This is the outer body of a tracked pool robot. It covers the filter bay and carries the handle and the lid's seat.

Datum: x from the centre line, y rearward from mid-wheelbase, z from the pool floor, in mm.
- Filter bay: an inward flange 15 below the lid's seat, to be closed on all round except at the lid's hinges; its walls are sucked inward and need holding at the top. Screw posts at x ±156, y -72 and 76, z 165.
- Lid: seat from z 209 at y -176 to z 266 at y 161. Its catch, 36 wide, enters the rear wall of the hand's well at z 204 to 212. Its two hinge arms, 16 wide, stand at x ±76 and turn about an axis at y 151, z 238.
- Handle: screws at x ±103, y -179.5 and x ±143, y -143, on seats at z 157. A hand must fit behind the grip.
- Rear grille: 214 wide at z 170, 186 at z 245.
- Tracks: tops at z 133.
- Cable: its strain relief, 24 wide, stands at x -132, y -199 and needs a notch in the lower edge; the notch's top, at z 151, keeps down a lug on it.
- Load: 200 N on the handle, hanging nose up.
- Sun, chlorine, 5 to 40 °C; 40,000 a year.

ASA keeps its colour and toughness in sun, and 40,000 a year pays for a large mould. The wall is 3 mm. The core fills the shell from its lower edge, and only two slides are needed, for the grille window and the latch slot.

The handle's 200 N enters through four screws, about 50 N each if shared evenly, and leaves through four 8.6 mm bosses on the bay's posts.

Round the opening, except at the hinges, a lip 2.6 thick reaches down 15 mm to the bay's flange. Twelve ribs on it hook inside the flange and stop the bay's walls from being sucked in.

The well for the hand is a scoop that widens upward, so it draws with the cavity; its front edge is rounded to 5 mm. The lower edge rises to z 139 at the sides, 6 mm over the tracks. Two 3 mm holes let trapped air out from under the front deck.

The model, in FreeCAD:

```python
"""Shell."""

import math

import FreeCAD as App
import Part
from FreeCAD import Vector

XY = App.Placement()
XZ = App.Placement(Vector(), App.Rotation(Vector(1, 0, 0), 90))
YZ = App.Placement(Vector(), App.Rotation(Vector(1, 1, 1), 120))

DRAFT = 0.7
SIDES = (-1, 1)
FAR = 400  # beyond every piece
HEM = (-210, 208, 187, 185, 5.8, 4.6, 84, 84)
SKIRT = (-202, 203, 182, 179, 5.1, 4.5, 137, 137)
CREASE = (-195, 199, 180, 174, 4.4, 4.2, 156, 162)
FLANK_FOOT = (-193, 197, 177, 170, 4.25, 4.1, 161, 168)
FLANK_TOP = (-187, 168, 152, 141, 4.1, 4.5, 193, 252)
SHOULDER = (-183, 165, 147.5, 137, 4.1, 4.5, 195.5, 254.5)
RIM = (-176, 161, 140, 131, 4.4, 4.7, 209, 266)
LID_WAIST = (-163, 153, 129, 121, 4.5, 4.6, 236, 278)
LID_TOP = (-141, 140, 111, 105, 4.5, 4.4, 264, 287)
RING_POINTS = 28  # on each half
SUNK = 2.7  # depth of the side panels and of the band's seat
SHELL_T = 3
PANEL = [(-124, 194, 11), (134, 233, 7), (108, 178, 16), (-124, 171, 11)]  # y, z, corner radius
PANEL_EDGE = [(-131, 201, 15), (140, 244, 9), (113, 175, 18), (-131, 168, 14)]
SEAM = [(-93, 150), (-87, 172), (-106, 198), (-98, 222)]  # where the band's arms end
HEM_LINE = [(93, 90, 20), (143, 127, 30), (168, 139, 30), (230, 139, 0)]  # x, z, radius
WELL = [(108, 56, -192, 8), (112, 67, -177, 14), (122, 78, -159, 19), (139, 86, -147, 20), (164, 92, -140.5, 20), (235, 98, -137, 18)]  # z, half width, rear wall, corner radius
DECK_Y, WELL_LIP_R = -122.4, 5
RIM_W, RIM_LIP, LIP_T, LIP_LEAN, LIP_END = 4, 15, 2.6, 8, (92, 128)
LIP_FOOT, BAY_FLANGE = RIM_W + RIM_LIP * math.tan(math.radians(LIP_LEAN)), 1.6  # the lip's foot inside the rim
HOOKS_X, HOOKS_Y = (20, 60), (-50, -10, 30, 70)  # on the lip's front and on its sides
HOOK_T, HOOK_W, HOOK_H, HOOK_GAP = 2, 3.6, (6, 10), 0.4  # thick, wide, under and over the lip's foot, play to the flange
VENT_AT, VENT_D = (104, -151), 3
LABEL_X, LABEL_Z, LABEL_Y, LABEL_DEEP = 52, 96, -187, 0.5
CATCH_X, CATCH_Z = 19, (203, 212)  # the slot for the latch
GRILLE = [(107, 170, 8), (93, 245, 8)]  # x, z, corner radius
TAIL_LIP_X, TAIL_LIP_R = 62, 43
BAND_SCREWS = [(s * x, y) for s in SIDES for x, y in ((103, -179.5), (143, -143))]
SHELL_SCREWS, SHELL_BOSS_Z = [(s * 156, y) for s in SIDES for y in (-72, 76)], 165
RELIEF_X = -132
RELIEF_Y = -199
RELIEF_TURN = -27
NOTCH_Z = 151
HINGE_Y = 151
HINGE_Z = 238
CLEAR, PILOT, BOSS_D = 4.6, 3.3, 8.6


def slope(angle):
    return math.tan(math.radians(angle))


def polar(r, angle):
    return r * math.cos(math.radians(angle)), r * math.sin(math.radians(angle))


def outline(points, z=0, on=XY):
    """A closed wire at height z over a plane, through (x, y) or (x, y, corner radius)."""
    corners, runs = [Vector(*p[:2]) for p in points], []
    for k, p in enumerate(points):
        here, r = corners[k], p[2] if len(p) > 2 else 0
        back, ahead = (corners[k - 1] - here).normalize(), (corners[(k + 1) % len(points)] - here).normalize()
        if r:
            half = back.getAngle(ahead) / 2
            run = (here + back * (r / math.tan(half)), here + (back + ahead).normalize() * (r / math.sin(half) - r), here + ahead * (r / math.tan(half)))
        else:
            run = (here,)
        runs.append([on.multVec(q + Vector(0, 0, z)) for q in run])
    edges = []
    for run, after in zip(runs, runs[1:] + runs[:1]):
        if len(run) == 3:
            edges.append(Part.Arc(*run).toShape())
        if (after[0] - run[-1]).Length > 1e-6:
            edges.append(Part.LineSegment(run[-1], after[0]).toShape())
    return Part.Wire(edges)


def inset(points, by):
    """The corners of an outline, moved inward."""
    corners = [Vector(*p[:2]) for p in points]
    turn = math.copysign(1, sum(a.x * b.y - a.y * b.x for a, b in zip(corners, corners[1:] + corners[:1])))
    moved = []
    for k, p in enumerate(points):
        a, b = (corners[k] - corners[k - 1]).normalize(), (corners[(k + 1) % len(points)] - corners[k]).normalize()
        at = corners[k] + Vector(-a.y - b.y, a.x + b.x, 0) * (turn * by / (1 + a.dot(b)))
        r = p[2] if len(p) > 2 else 0
        moved.append((at.x, at.y, r and max(r - by * math.copysign(1, turn * a.cross(b).z), 0.3)))
    return moved


def rect(x0, x1, y0, y1, r=0):
    front, rear = r if isinstance(r, tuple) else (r, r)
    return [(x0, y0, front), (x1, y0, front), (x1, y1, rear), (x0, y1, rear)]


def centred(wide, high, r=0):
    return rect(-wide / 2, wide / 2, -high / 2, high / 2, r)


def both(points):
    """An outline from its half on +x."""
    return list(points) + [(-p[0], *p[1:]) for p in reversed(points) if p[0]]


def loft(wires, ruled=False):
    return Part.makeLoft(wires, True, ruled, False, 8)


def prism(points, z0, z1, draft=0.0, on=XY):
    """The outline drawn from z0 to z1; draft narrows it toward z1."""
    first = outline(points, z0, on)
    if not draft:
        return Part.Face(first).extrude(on.Rotation.multVec(Vector(0, 0, z1 - z0)))
    return loft([first, outline(inset(points, abs(z1 - z0) * slope(draft)), z1, on)], ruled=True)


def block(x0, x1, y0, y1, z0, z1, draft=0.0):
    return prism(rect(x0, x1, y0, y1), z0, z1, draft)


def along_x(points, x0, x1, draft=0.0):
    """Points are (y, z)."""
    return prism(points, x0, x1, draft, YZ)


def along_y(points, y0, y1, draft=0.0):
    """Points are (x, z)."""
    return prism(points, -y0, -y1, draft, XZ)


def pin(d, z0, z1, at=(0, 0), draft=0.0):
    """A round of diameter d at z0; draft narrows it toward z1."""
    base, tall = Vector(*at, z0), z1 - z0
    if not draft:
        return Part.makeCylinder(d / 2, tall, base)
    return Part.makeCone(d / 2, d / 2 - tall * slope(draft), tall, base)


def pilot(d, mouth, floor, at):
    """The drafted hole for a thread-forming screw."""
    return pin(d + 0.05, mouth, floor, at, 0.55)


def pair(*solids):
    """The solids and their twins on the other side."""
    return [*solids, *(s.mirror(Vector(0, 0, 0), Vector(1, 0, 0)) for s in solids)]


def height(row, y):
    return row[6] + (row[7] - row[6]) * (y - row[0]) / (row[1] - row[0])


def under(row, lift=0.0):
    """All that lies under a ring's plane."""
    return along_x([(-FAR, -FAR), (FAR, -FAR), (FAR, height(row, FAR) + lift), (-FAR, height(row, -FAR) + lift)], -FAR, FAR)


def between(a, b, share):
    return tuple(p + (q - p) * share for p, q in zip(a, b))


def shrunk(row, by, drop=0.0):
    """The ring moved in by so much, on its own plane less drop."""
    y0, y1 = row[0] + by, row[1] - by
    return (y0, y1, row[2] - by, row[3] - by, row[4], row[5], height(row, y0) - drop, height(row, y1) - drop)


def beneath(row, depth):
    """The ring at a depth under the leaning skin."""
    return shrunk(row, 0.92 * depth, 0.4 * depth)


def spline(points, start, end):
    """A cubic edge through the points at even parameters, with the given end derivatives."""
    last = len(points) - 1
    ways = [start] + [Vector()] * (last - 1) + [end]
    for _ in range(40):
        for k in range(1, last):
            ways[k] = ((points[k + 1] - points[k - 1]) * 3 - ways[k - 1] - ways[k + 1]) * 0.25
    third = 1 / 3
    inner = [(points[k] + ways[k] * third) * 2 - (points[k + 1] - ways[k + 1] * third) for k in range(1, last)]
    poles = [points[0], points[0] + start * third, *inner, points[-1] - end * third, points[-1]]
    curve = Part.BSplineCurve()
    curve.buildFromPolesMultsKnots(poles, [4] + [1] * (last - 1) + [4], [float(k) for k in range(last + 1)], False, 3)
    return curve.toShape()


def ring(row):
    """A closed section of the skin."""
    y0, y1, w0, w1, n0, n1 = row[:6]
    half = []
    for k in range(RING_POINTS + 1):
        c, s = polar(1, 180 * k / RING_POINTS - 90)
        n = n0 if s < 0 else n1
        r = (abs(c) ** n + abs(s) ** n) ** (-1 / n)
        share = (1 + r * s) / 2
        x, y = r * c * (w0 + (w1 - w0) * share), y0 + (y1 - y0) * share
        half.append(Vector(x, y, height(row, y)))
    front, rear = Vector(half[1].x, 0, 0), Vector(-half[-2].x, 0, 0)
    return Part.Wire([spline(half, front, rear),
                      spline([Vector(-p.x, p.y, p.z) for p in reversed(half)], rear, front)])


def lofted(*rows, ruled=True):
    return loft([ring(row) for row in rows], ruled)


def skin(depth=0.0):
    """The shell's body, or what lies that deep inside it."""
    rows = [between(HEM, SKIRT, -0.1 * depth), SKIRT, CREASE, FLANK_FOOT, FLANK_TOP, SHOULDER, between(SHOULDER, RIM, 1 + 0.3 * depth)]
    return lofted(*(beneath(row, depth) for row in rows))


def flank(share, depth=0.0):
    return beneath(between(FLANK_FOOT, FLANK_TOP, share), depth)


def half_width(row, y):
    y0, y1, w0, w1, n0, n1 = row[:6]
    share = (y - y0) / (y1 - y0)
    n = n0 if share < 0.5 else n1
    return (w0 + (w1 - w0) * share) * (1 - abs(2 * share - 1) ** n) ** (1 / n)


def flank_x(y, z, depth):
    """Half width of the flank at y and z."""
    foot, top = height(flank(0, depth), y), height(flank(1, depth), y)
    return half_width(flank((z - foot) / (top - foot), depth), y)


def panel(depth=0.0):
    """What is cut away for the side panel on +x, with its sloping border."""
    def spots(points):
        counts = [max(3, round(edge.Length / 14)) for edge in outline(PANEL).Edges]
        return [p for edge, count in zip(outline(points).Edges, counts) for p in edge.discretize(count + 1)[:-1]]

    outer, inner = spots(PANEL_EDGE), spots(PANEL)
    runs = [0.0]
    for a, b in zip(inner, inner[1:] + inner[:1]):
        runs.append(runs[-1] + (b - a).Length)

    def border(share, x=None):
        places = [a + (b - a) * share for a, b in zip(outer, inner)]
        points = [Vector(x or flank_x(p.x, p.y - 0.4 * depth, depth + SUNK * share), p.x, p.y - 0.4 * depth) for p in places]
        curve = Part.BSplineCurve()
        curve.interpolate(Points=points, PeriodicFlag=True, Parameters=runs)
        return Part.Wire([curve.toShape()])

    return loft([border(-0.3, 220), border(-0.3), border(1.3), border(1.3, 80)], ruled=True)


def band_zone(grow=0.0):
    """All that lies ahead of the seams, between the crease and the shoulder."""
    low, high = (lambda y: height(CREASE, y) + 0.6 - grow), (lambda y: height(SHOULDER, y) + 1.5)
    seam = [(y + grow, z) for y, z in SEAM]
    return along_x([(-FAR, low(-FAR)), (seam[0][0], low(seam[0][0])), *seam[1:-1], (seam[-1][0], high(seam[-1][0])), (-FAR, high(-FAR))], -FAR, FAR)


def well(grow=0.0):
    """The scoop for the hand, behind and under the grip."""
    rows = [(z - grow * (z < 130) * (130 - z) / 18, w + grow * min(1, (z - 100) / 30), y + grow * min(1, (z - 100) / 40), r + grow) for z, w, y, r in WELL]
    wires = [outline(rect(-w, w, -240 - grow, y, (0, r)), z) for z, w, y, r in rows]
    return loft(wires[:-1]).fuse(loft(wires[-2:], ruled=True))


def shell_body(depth=0.0):
    """The skin with the side panels, the band's seat and the well, or what lies that deep inside it."""
    floor = lofted(flank(-0.5, depth + SUNK), flank(1.2, depth + SUNK))
    body = skin(depth).cut(well(depth))
    if not depth:
        lip = [e for e in body.Edges if e.CenterOfMass.y < SKIRT[0] and WELL[0][0] - 1 < e.CenterOfMass.z < SKIRT[6] and e.Length > 20 and abs(e.CenterOfMass.x) < WELL[-1][1]]
        body = body.makeFillet(WELL_LIP_R, lip)
    body = body.cut(band_zone(depth).fuse(pair(panel(depth))).cut(floor))
    return body.cut([pin(BOSS_D + 1.6 + 2 * depth, band_seat(y) - depth, 200, (x, y), -1) for x, y in BAND_SCREWS])


def below_hem():
    """All under the shell's lower edge, with the notch for the cable."""
    edge = both(HEM_LINE + [(HEM_LINE[-1][0], 0)])
    notch = along_y([(-17, 60), (17, 60), (12.2, NOTCH_Z, 4), (-12.2, NOTCH_Z, 4)], -20, 24)
    place = App.Placement(Vector(RELIEF_X, RELIEF_Y, 0), App.Rotation(Vector(0, 0, 1), RELIEF_TURN))
    return along_y(edge, -FAR, FAR).fuse(notch.transformed(place.toMatrix()))


def lid_skin(depth=0.0):
    foot = between(RIM, LID_WAIST, -0.15 - 0.05 * depth)
    return lofted(*(shrunk(row, 0.3 + k * depth) for row, k in ((foot, 1.05), (LID_WAIST, 1.18), (between(LID_WAIST, LID_TOP, 1.1 + 0.03 * depth), 1.3))), ruled=False)


def opening(by=0.0):
    """The way into the filter bay."""
    room = lofted(*(shrunk(RIM, RIM_W + by + drop * slope(LIP_LEAN), drop) for drop in (30, -20)))
    return room.common(block(-FAR, FAR, DECK_Y + by + 0.5, FAR, 180, FAR, -1))


def tail_lip(grow=0.0):
    barrel = Part.makeCylinder(TAIL_LIP_R + grow, 2 * (TAIL_LIP_X + grow))
    barrel.Placement = App.Placement(Vector(-TAIL_LIP_X - grow, HINGE_Y, HINGE_Z), YZ.Rotation)
    return barrel.common(block(-FAR, FAR, 140, FAR, 0, FAR))


def hinge_room():
    return block(-LIP_END[0], LIP_END[0], LIP_END[1], FAR, 0, FAR)


def rim_lip(by=0.0):
    """The room round the opening, down to the lower edge of its lip; the lip stops short of the hinges."""
    return opening(by).cut([under(RIM, -RIM_LIP), hinge_room()])


def lip_webs():
    """They close the channel behind each end of the lip."""
    return pair(block(LIP_END[0] - 0.8, LIP_END[0] + 1.8, 146, 175, 270, 240, 0.6).cut(under(RIM, -RIM_LIP)))


def lip_hook(x, y, turn):
    """A rib on the lip that reaches down inside the bay's flange, and holds the bay's wall against the suction; its own y points into the bay."""
    z, (down, up), near = height(RIM, y) - RIM_LIP, HOOK_H, BAY_FLANGE + HOOK_GAP
    far, foot = near + HOOK_W, under(RIM, -RIM_LIP)
    place = App.Placement(Vector(x, y, z), App.Rotation(Vector(0, 0, 1), turn)).toMatrix()
    gusset = along_x([(-2, -2), (far + 0.1, -2), (far, 3), (-2, up)], -HOOK_T, HOOK_T).common(prism(centred(HOOK_T, 20), -2, up, DRAFT))
    finger = along_x([(near, 2), (near + 0.1, -down / 2), (near + 1.7, -down), (far - 0.2, -down), (far, 2)], -HOOK_T, HOOK_T).common(prism(centred(HOOK_T - 0.1, 20), 2, -down, DRAFT))
    return gusset.transformed(place).cut(foot).fuse(finger.transformed(place).common(foot))


def lip_hooks():
    foot = shrunk(RIM, LIP_FOOT)
    return pair(*(lip_hook(x, DECK_Y, 0) for x in HOOKS_X), *(lip_hook(half_width(foot, y), y, 90) for y in HOOKS_Y))


def catch_slot():
    return along_y(rect(-CATCH_X, CATCH_X, *CATCH_Z, 1.5), -150, -132)


def band_seat(y):
    return height(CREASE, y) + 0.3


def make_shell():
    shell = shell_body()
    label = along_y(rect(-LABEL_X, LABEL_X, LABEL_Z, 116, (8, 0)), -FAR, LABEL_Y, -1)
    shell = shell.cut(label.cut(skin(LABEL_DEEP).cut(well().translated(Vector(0, 0, -LABEL_DEEP)))))
    bosses = [pin(BOSS_D, SHELL_BOSS_Z, 200, at, -DRAFT) for at in SHELL_SCREWS]
    shell = shell.cut(shell_body(SHELL_T).cut([rim_lip(-LIP_T), *lip_webs(), *bosses]).common(under(RIM, -SHELL_T)))
    shell = shell.cut(opening())
    shell = shell.fuse(lip_hooks())
    shell = shell.fuse(lid_skin(0.5).cut(under(RIM, -0.5)).common(tail_lip())).removeSplitter()
    shell = shell.cut(lid_skin(SHELL_T + 1.1).common(tail_lip(0.5)))
    for tool in (below_hem(), along_y(both(GRILLE), 140, 230, -1), catch_slot()):
        shell = shell.cut(tool)
    shell = shell.cut([pilot(PILOT, SHELL_BOSS_Z, SHELL_BOSS_Z + 21, at) for at in SHELL_SCREWS])
    shell = shell.cut([pin(CLEAR, band_seat(y) - SHELL_T - 1, band_seat(y) + 1, (x, y)) for x, y in BAND_SCREWS])
    return shell.cut(pair(pin(VENT_D, 205, 220, VENT_AT)))  # lets the air out from under the deck


result = make_shell()
Part.show(result)
```
